- Lets the water out of a pool cleaner when it is lifted by its tail, and shuts by itself while the pump draws from inside.
- Works under the floor of the tub, 3 mm thick and 10 mm above the pool's floor.
- Datum: centre of the drain. Three slots lie 7 mm noseward of it, each 5 mm long and 8 mm wide, spaced 11 mm across.
- Two 3.2 mm holes lie 7 mm tailward, 12 mm to each side.
- Only a few centimetres of water are there to open it.
- Chlorine, sand, sun; fitted without tools.
- 60,000 a year, two in each cleaner.

With so little water to open it, a hinge with friction is out. A soft sheet that bends is its own hinge, so I press it in silicone, which stays supple in chlorine.

The sheet is 23 x 40 mm and 1.2 mm thick. It lies against the underside, so suction pulls it onto the slots and water from above pushes it off. It overlaps them by 2 mm at the nose edge and 5 mm at the sides. It is held along the tail edge only, so the free edge is the lowest one when the cleaner hangs nose down.

Two studs of 3.1 mm fill the holes. Their heads taper from 4.3 mm, so they squeeze through by hand and then sit on the floor's inner face. Silicone is soft enough to strip these heads out of a plain mould.

CAD program (CadQuery, mm):

```python
"""Drain flap."""

import math
import cadquery as cq

WALL = 3
DRAIN_L = 23
DRAIN_W = 40
DRAIN_T = 1.2
DRAIN_STUDS = [(7, -12), (7, 12)]


def tan(angle):
    return math.tan(math.radians(angle))


def posts(spots, d, tip, root, draft):
    """Upright round posts, d across at the height tip, which widen toward root."""
    wide = d / 2 + abs(root - tip) * tan(draft)
    return (
        cq.Workplane("XY", origin=(0, 0, root))
        .pushPoints(spots)
        .circle(wide)
        .extrude(tip - root, taper=draft)
    )


flap = (
    cq.Workplane("XY")
    .rect(DRAIN_L, DRAIN_W)
    .extrude(-DRAIN_T)
    .edges("|Z")
    .fillet(3)
)
studs = cq.Workplane("XY").pushPoints(DRAIN_STUDS).circle(3.1 / 2).extrude(WALL)
flap = flap.union(studs).union(posts(DRAIN_STUDS, 2.4, WALL + 3.5, WALL, draft=15))

result = flap
```
